We need a rubbing strip for the right flank, above the rear of the wheel fender, where trolleys and knees scuff the paint.

Coordinates are (y rearward from the axle, z up from the floor). A trim panel 1.8 mm high already sits on the skin. Its lower edge runs (73, 383), (152, 340), (174, 335), (196, 343). The strip lies below that edge and has to take the scuffs before the panel does.

The shoulder crease limits it at the front and top. It passes (41, 372) and (70, 385) and is rounded. The fender's arch below has its centre at (−4, 162) and a radius of 174. The skin here leans in 7 to 8° and is nearly flat.

Loads are scrapes and no steady force. Don't drill the shell, which is rainproof at this place. 100 a year, this hand only.

To meet a trolley before the panel does, the strip must stand higher than 1.8 mm. I make its outer face 3.5 mm off the skin, 1.7 above the panel.

Its upper edge follows the panel's lower edge with a gap of about 2 mm, so small errors in placing either piece don't show. The front end is cut parallel to the shoulder and stays just under its crease. The strip is about 24 mm wide over most of its length and narrows to 8 at the rear, which is only a matter of looks.

Tape over the whole back holds it without holes, in a gap of 0.15 mm. That leaves 3.35 mm of solid PA12. It is sintered lying flat, with its back shaped to the skin, then smoothed and painted.

CAD program (FreeCAD, mm):

```python
"""Flank trim right."""

import math
import FreeCAD as App
import Part
from FreeCAD import Vector

TAPE = 0.15
WAIST_Z = 215
WAIST_RISE = 5
SHOULDER_Z, SHOULDER_RISE, DECK_Z = 353, 24.5, 359
WAIST = [(0, -218), (71, -215), (158, -198), (218, -156), (233, -58), (238, 60), (243, 189), (241, 318), (211, 435), (109, 505), (0, 520)]
SHOULDER = [(0, -201), (66, -199), (141, -187), (194, -146), (216, -56), (218, 54), (215, 155), (208, 252), (182, 343), (98, 411), (0, 428)]
DECK = [(0, -188), (62, -186), (134, -175), (183, -139), (205, -55), (207, 54), (204, 154), (197, 250), (173, 336), (94, 400), (0, 417)]
TUCK_SHARE = [0, 0, 0, 0, 0, 0, 0.4, 1, 1, 1, 1]  # how much each station takes of the tail's hollow flare
TUCK = [(0, 0), (0.08, 0.15), (0.16, 0.38), (0.27, 0.58), (0.4, 0.7), (0.52, 0.77), (0.64, 0.83), (0.76, 0.885), (0.88, 0.94), (1, 1)]  # share of height, share of lean
CHEVRON = [(70, 382), (41, 369), (134, 321), (149, 317), (168, 320), (187, 329), (184, 336.5), (174, 333), (151, 338)]
WAIST_PLANE = App.Placement(Vector(0, 0, WAIST_Z), App.Rotation(Vector(1, 0, 0), WAIST_RISE))
DECK_PLANE = App.Placement(Vector(0, 0, DECK_Z), App.Rotation(Vector(1, 0, 0), SHOULDER_RISE))


def z_dir(plane):
    return plane.Rotation.multVec(Vector(0, 0, 1))


def height(plane, y):
    normal = z_dir(plane)
    return plane.Base.z - (y - plane.Base.y) * normal.y / normal.z


def ring(half, level=None):
    """Points of the fair closed curve that a half control polygon steers, from the tail round; level gives z from x and y."""
    poles = [Vector(x, y, 0) for x, y in half[::-1]] + [Vector(-x, y, 0) for x, y in half[1:-1]]
    points = []
    for k in range(len(poles)):
        a, b, c, d = (poles[(k + i) % len(poles)] for i in (-1, 0, 1, 2))
        points += [(a + b * 4 + c) * (1 / 6), (a + b * 23 + c * 23 + d) * (1 / 48)]
    return [Vector(p.x, p.y, level(p.x, p.y)) for p in points] if level else points


def on_plane(plane, lift=0):
    return lambda x, y: height(plane, y) + lift


def quarters(points):
    """The closed spline through a ring's points, as four edges: left, front, right, rear."""
    count = len(points)
    root = math.sqrt(3)
    poles = [sum((points[(j + k) % count] * (root * (root - 2) ** abs(k)) for k in range(-19, 20)), Vector()) for j in range(count)]
    pole = lambda j: poles[j % count]
    cuts = [count // 8, 3 * count // 8, 5 * count // 8, 7 * count // 8, 9 * count // 8]
    edges = []
    for a, b in zip(cuts, cuts[1:]):
        start = [points[a % count], (pole(a) * 2 + pole(a + 1)) * (1 / 3)]
        end = [(pole(b - 1) + pole(b) * 2) * (1 / 3), points[b % count]]
        curve = Part.BSplineCurve()
        curve.buildFromPolesMultsKnots(
            start + [pole(j) for j in range(a + 1, b)] + end,
            [4] + [1] * (b - a - 1) + [4],
            [float(j) for j in range(a, b + 1)],
            False,
            3,
        )
        edges.append(curve.toShape())
    return edges


def hull(bands, out, bottom, top):
    """A solid through bands of rings: smooth inside a band, creased between two, and grown by out.
    Each end is (normal, moves): an end that doesn't move stays in its plane."""
    def normal(band, k, j):
        along = band[k][(j + 1) % len(band[k])] - band[k][j - 1]
        if k == 0 and len(band) > 3:
            return (band[1][j] * 18 - band[0][j] * 11 - band[2][j] * 9 + band[3][j] * 2).cross(along).normalize()
        return (band[min(k + 1, len(band) - 1)][j] - band[max(k - 1, 0)][j]).cross(along).normalize()

    def grown(b, k, j):
        own = normal(bands[b], k, j)
        if k == 0:
            other, moves = (normal(bands[b - 1], len(bands[b - 1]) - 1, j), True) if b else bottom
        elif k == len(bands[b]) - 1:
            other, moves = (normal(bands[b + 1], 0, j), True) if b + 1 < len(bands) else top
        else:
            other, moves = own, True
        cos = own.dot(other)
        shift = (own + other) * (1 / (1 + cos)) if moves else (own - other * cos) * (1 / (1 - cos * cos))
        return bands[b][k][j] + shift * out

    count = len(bands[0][0])
    loops = [[quarters([grown(b, k, j) for j in range(count)]) for k in range(len(band))] for b, band in enumerate(bands)]
    walls = [face for band in loops for face in Part.makeLoft([Part.Wire(loop) for loop in band], False, False, False, 8).Faces]
    skin = Part.Compound([Part.Face(Part.Wire(loops[0][0])), *walls, Part.Face(Part.Wire(loops[-1][-1]))])
    skin.sewShape()
    solid = Part.Solid(skin.Shells[0])
    if solid.Volume < 0:
        solid.reverse()
    return solid


def across(points, x0, x1, radius):
    """A side-view outline (y, z), drawn across the robot."""
    outline = Part.makePolygon([Vector(x0, y, z) for y, z in points + points[:1]])
    bar = Part.Face(outline).extrude(Vector(x1 - x0, 0, 0))
    return bar.makeFillet(radius, [e for e in bar.Edges if e.BoundBox.XLength > 1])


def patch(skin, inner, outer, region):
    """The layer of a skin between two offsets, inside a region."""
    return region.common(skin(outer)).cut(skin(inner))


def body_hull(out=0, drop=6):
    """The silver body without its fenders; it runs on under the waist by drop."""
    waist, shoulder = ring(WAIST, on_plane(WAIST_PLANE, -drop)), ring(SHOULDER, on_plane(DECK_PLANE, SHOULDER_Z - DECK_Z))
    shares = [p.y for p in ring([(0, s) for s in TUCK_SHARE])]
    wall = [[Vector(a.x + (b.x - a.x) * (f + (g - f) * s), a.y + (b.y - a.y) * (f + (g - f) * s), a.z + (b.z - a.z) * f)
             for a, b, s in zip(waist, shoulder, shares)] for f, g in TUCK]
    body = hull([wall, [shoulder, ring(DECK, on_plane(DECK_PLANE))]], out, (z_dir(WAIST_PLANE) * -1, False), (z_dir(DECK_PLANE), True))
    to_deck = DECK_PLANE.inverse()
    middle = lambda e: e.valueAt((e.FirstParameter + e.LastParameter) / 2)
    edges = [e for e in body.Edges if e.Length > 100 and to_deck.multVec(middle(e)).z > out - 14]
    return body.makeFillet(8 + out, edges)  # shoulder and deck edge


def make_flank_trim_left():
    """The raised rubbing strip along the panel's lower edge, bonded over its whole back."""
    return patch(body_hull, TAPE, 3.5, across(CHEVRON, 120, 280, 0.6))


piece = make_flank_trim_left()

result = piece.mirror(Vector(0, 0, 0), Vector(1, 0, 0))
Part.show(result)
```
